This is the rear wall of a litter hopper that rolls out of the back of a sweeper. The hopper is open on top and carries 60 kg.

Datum: ground below the rear axle, x forward. The wall's outer face is at x −432. It joins a floor at z 75 and two side sheets whose inner faces are 673 mm apart and whose tops are at z 430.

When the hopper is in, dusty air must not escape over the wall. A foam strip hangs from a cross tube there, from x −394 to −366, its free lower face at z 427.5.

A bent tube handle meets the outer face at 300 mm to each side of the middle, at z 260, with a rib behind each leg. People pull it with up to 130 N. A latch bears on the outer face in the middle, from z 370 up.

One per machine, 100 a year. Wet litter, outdoors.

The wall has to hold litter and also meet the foam strip, so it is one sheet with one fold: 1.5 mm DC01, laser-cut, folded, welded to floor and sides, then powder coated.

The upright part runs from z 75 to 430. At the top it turns forward for 77 mm, to x −355. This ledge passes under the whole strip with 11 mm to spare and squeezes it by 2.5 mm, which seals without much drag when the hopper moves.

The fold also stiffens the top edge, just where the latch bears. The handle's pull goes into the ribs behind its legs, so the wall itself can stay thin. Thicker sheet would only add to what people push.

At 673 mm wide the piece fits between the side sheets, and its ends are welded along them. It has no holes, so nothing leaks.

The part in build123d (millimetres):

```python
"""Hopper back."""

import math
from build123d import *

SHEET = 1.5
BEND_R = {1.2: 1.5, 1.5: 1.5, 2: 2.5, 2.5: 3, 3: 3.5, 4: 5}  # inside radius by thickness
REAR_X = -400
TUBE = 40
HOPPER_HALF = 338
HOPPER_X = (-432, 304.5)
HOPPER_Z = (75, 430)
Z = Vector(0, 0, 1)


def outline(corners):
    """A face inside corners (x, y) or (x, y, radius)."""
    runs = []
    for before, corner, after in zip(corners[-1:] + corners[:-1], corners, corners[1:] + corners[:1]):
        point, radius = Vector(corner[:2]), corner[2] if len(corner) > 2 else 0
        back, ahead = (Vector(before[:2]) - point).normalized(), (Vector(after[:2]) - point).normalized()
        half = math.radians(back.get_angle(ahead)) / 2
        reach = radius / math.tan(half)
        runs.append([point + back * reach, point + (back + ahead).normalized() * (radius / math.sin(half) - radius), point + ahead * reach] if radius else [point])
    with BuildSketch() as sketch:
        with BuildLine():
            for run, following in zip(runs, runs[1:] + runs[:1]):
                if len(run) == 3:
                    ThreePointArc(*run)
                if (run[-1] - following[0]).length > 1e-6:
                    Line(run[-1], following[0])
        make_face()
    return sketch.sketch


def folded(line, thickness):
    """The section of a folded sheet that lies to the left of line. A third number in a corner is its inside radius."""
    points = [Vector(p[:2]) for p in line]
    ways = [(b - a).normalized() for a, b in zip(points, points[1:])]
    near, far = [], []
    for corner, point, before, after in zip(line, points, ways[:1] + ways, ways + ways[-1:]):
        turn = before.cross(after).Z
        inside = (corner[2] if len(corner) > 2 else BEND_R[thickness]) if abs(turn) > 1e-9 else 0
        other = point + Z.cross(before + after) * (thickness / (1 + before.dot(after)))
        near.append((point.X, point.Y, inside + thickness * (turn > 1e-9)))
        far.append((other.X, other.Y, inside + thickness * (turn < -1e-9)))
    return outline(near + far[::-1])


with BuildPart() as back:
    with BuildSketch(Plane.XZ):
        add(folded([(REAR_X + TUBE + 5, HOPPER_Z[1]), (HOPPER_X[0], HOPPER_Z[1]), (HOPPER_X[0], HOPPER_Z[0])], SHEET))
    extrude(amount=HOPPER_HALF - SHEET, both=True)

result = back.part
```
